In a small ball clutch, a stack of disc springs has to push evenly on nine loose balls. This part lies between them.
- Rear side: nine 4.763 mm balls, evenly spaced at a radius of 13.33 mm.
- Front side: a disc spring, touching with its outer rim, 30.5 mm in diameter.
- Inside: an 18.99 mm shaft that turns relative to the part.
- Outside: a 32 mm bore, reached through a thread with a 31.9 mm core.
- Force: 490 N at rest, up to 1,180 N in slip, while the part moves 0.93 mm along the axis.
- Greased. 10,000 a year.

At 1,180 N each ball presses with 131 N. On a flat face that is about 3.9 GPa, just under the usual 4.2 GPa for hardened ball seats. So the washer is blanked from 20MnCr5 strip, case-hardened and ground on both faces.

It is a plain flat ring. The outside is 31.5 mm, to pass the thread and slide in the bore with 0.25 mm all round. The hole is 19.3 mm and clears the shaft by 0.15 mm.

Thickness follows from the offset between the balls and the spring's rim, 1.9 mm. The load tries to dish the ring, and at 1.3 mm thick this gives about 270 MPa at the inner edge, modest for hardened steel.

CAD program (FreeCAD, mm):

```python
"""Thrust washer."""

import FreeCAD as App
import Part
from FreeCAD import Vector

WASHER_D, WASHER_BORE, WASHER_T = 31.5, 19.3, 1.3

washer = Part.makeCylinder(WASHER_D / 2, WASHER_T)
bore = Part.makeCylinder(WASHER_BORE / 2, WASHER_T + 2, Vector(0, 0, -1))

result = washer.cut(bore)
Part.show(result)
```
